When a freezer's handle is pulled, this part pushes against the cabinet and lifts the door off its magnetic seal. Datum: the door's front corner on the handle side, x inward, y towards the cabinet.
- The door edge runs from y 0 to 45. The cabinet front is at y 57.
- A lever nose of 3 mm radius bears at x 4, y -29 at rest. It moves 7.1 mm towards the cabinet while sliding to x 9.4.
- A return spring, 10 mm in diameter and about 27 mm long, stands on the door's front at x 7.2 and pushes back against the part.
- The way past the door's edge is 2.6 mm wide and 15 mm high.
- At rest, stay at least 1 mm off the cabinet; at full stroke, lift the door at least 4.5 mm.
- Force: 120 N, from 80 N on the handle.
- Wiped with ethanol; 6,000 a year.

The force has to get round the door's edge through a 2.6 mm gap, which suggests a flat strip with both ends turned inward. It is laser-cut from 2 mm stainless 304 and folded. Bare stainless has no coating to rub off in the gap.

The strip is 14 mm wide and has 0.3 mm clearance on each flat side. The front tab reaches x 12.5, so the nose still bears on flat metal at x 9.4, and the spring sits behind the same tab. The foot's rear face stands at y 55. Of the 7.1 mm stroke, 2 mm closes the gap and 5.1 mm lifts the door.

The tab is worst loaded at the end of the stroke: 120 N x 10.7 mm = 1.28 N m on 9.3 mm³, or 138 MPa. That is below the roughly 210 MPa at which 304 yields. Both bends have a 2 mm inside radius, equal to the thickness.

The part in CadQuery (millimetres):

```python
"""Pusher."""

import cadquery as cq

FRONT = -57
NOSE, NOSE_R, PUSHER_T, PUSHER_W = cq.Vector(4, -32, 0), 3, 2, 14
TAB_Y = NOSE.y + NOSE_R
PUSHER_GAP = 2

x, m, foot = -0.3 - PUSHER_T / 2, PUSHER_T / 2, -FRONT - PUSHER_GAP

result = (
    cq.Workplane("XY")
    .polyline([
        (12.5, TAB_Y),
        (x - m, TAB_Y),
        (x - m, foot),
        (10.5, foot),
        (10.5, foot - PUSHER_T),
        (x + m, foot - PUSHER_T),
        (x + m, TAB_Y + PUSHER_T),
        (12.5, TAB_Y + PUSHER_T),
    ])
    .close()
    .extrude(PUSHER_W / 2, both=True)
)

# inside and outside radii of the folds
result = result.edges("|Z").filter(lambda e: abs(e.Center().x - (x + m)) < 1e-3).fillet(PUSHER_T)
result = result.edges("|Z").filter(lambda e: abs(e.Center().x - (x - m)) < 1e-3).fillet(2 * PUSHER_T)
```
